Design the moving frame that carries a removable plate holder through a washer, 149 mm back and forth and with 1 mm shakes at 15 Hz; we build 1,500 a year. From the front saddle's centre on the guide rail, x to the right, y rearward and heights from the deck: saddles at y 0 and 156 have tops at 21 mm with M3 threads 4 mm before and behind centre, two levelling feet on M4 studs run at x -136 at the same stations, and a 4.2 mm drive pin hangs at (0, 112). The holder, 152 x 179 mm and hollow over the saddle screws' heads, rests at height 23 mm, drops two 6 mm pegs at (-9, 18) and (-9, 139), and has a skirt reaching 15 mm below its seat from x -124 to -22; holder and plate weigh up to 3 N, a hand adds 4 N, the middle may sink 0.1 mm, and spilled buffer must not collect.

The holder needs two level ledges with a deep space between them, which one folded sheet provides. I use 2 mm aluminium 5052-H32, laser cut, bent into two wings and a channel, and powder coated black.

The channel is 104 mm wide inside, leaving 1 mm on each side of the skirt. Its floor clears the deck by 2 mm and the skirt by 4 mm. Both ends are open, so spilled buffer runs out, but the level floor keeps a film some 2 mm deep. That falls short of the brief, so the manual must have it wiped up with the holder lifted off.

As flat sheet, 182 mm wide over the 136 mm between rail and feet, it sinks 7 x 136³ / (48 x 70,000 x 121) = 0.04 mm under 7 N.

One peg gets a 6.15 mm round hole and the other a slot of the same width, 2 mm longer along the travel. Together they fix place and angle without fighting the moulding's tolerance. The levelling studs and drive pin are clinched into plain round holes, and four 3.4 mm holes take the saddle screws. Clinching comes before coating, and both peg holes, the studs and the pin are masked: powder 0.06 to 0.1 mm thick would close the peg holes to between 6.03 and 5.95 mm, and the pegs could jam.

The part in OpenSCAD (millimetres):

```openscad
// Cradle. The brief's datum, the front saddle's centre at the deck's height, lies at (-29, 26, 56) here.

$fn = 96;
eps = 0.01;

CLEAR = 3.4;   // clearance holes, M3
CLINCH = 4.2;  // hole for the self-clinching drive pin
T = 2;
BEND_R = 2;
DECK = 56;
PEGS = [[-38, 44], [-38, 165]];
PEG_HOLE = 6.15;
CRADLE_X = [-173, -18];
CHANNEL_X = [-156, -48];
CRADLE_Y = [13, 195];
WING = 79;
RAIL_X = -29;
SADDLE_Y = [26, 182];
SADDLE_HOLES = [-4, 4];
GLIDE_X = -165;
DRIVE_Y = 149;
DRIVE_L = 18;
DRIVE_BORE = 40;
PIN_D = CLINCH;
PIN_Y = (DRIVE_L - DRIVE_BORE) / 2;

SADDLE_TOPS = [for (y = SADDLE_Y, dy = SADDLE_HOLES) [RAIL_X, y + dy]];
GLIDE_TOPS = [for (y = SADDLE_Y) [GLIDE_X, y]];

// The middle line of the sheet
a = CHANNEL_X[0] + T / 2;
b = CHANNEL_X[1] - T / 2;
top = WING - T / 2;
floor_z = DECK + 2 + T / 2;
R = BEND_R + T / 2;

function arc(x, z, r, from, to, n = 24) =
    [for (i = [0 : n]) let (t = from + (to - from) * i / n) [x + r * cos(t), z + r * sin(t)]];

// One face of the sheet, from left to right, at a height above its middle line
function face(h) = concat(
    [[CRADLE_X[0], top + h]],
    arc(a - R, top - R, R + h, 90, 0),
    arc(a + R, floor_z + R, R - h, 180, 270),
    arc(b - R, floor_z + R, R - h, 270, 360),
    arc(b + R, top - R, R + h, 180, 90),
    [[CRADLE_X[1], top + h]]
);

module folded() {
    under = face(-T / 2);
    translate([0, CRADLE_Y[1], 0])
        rotate([90, 0, 0])
            linear_extrude(CRADLE_Y[1] - CRADLE_Y[0])
                polygon(concat(face(T / 2), [for (i = [len(under) - 1 : -1 : 0]) under[i]]));
}

// Holes through the wings
module holes(points, d) {
    for (p = points)
        translate([p[0], p[1], WING - T - eps])
            cylinder(d = d, h = T + 2 * eps);
}

difference() {
    folded();
    holes([PEGS[0]], PEG_HOLE);
    hull()
        holes([for (dy = [-1, 1]) PEGS[1] + [0, dy]], PEG_HOLE);
    holes([[RAIL_X, DRIVE_Y + PIN_Y]], PIN_D);
    holes(GLIDE_TOPS, 4);
    holes(SADDLE_TOPS, CLEAR);
}
```
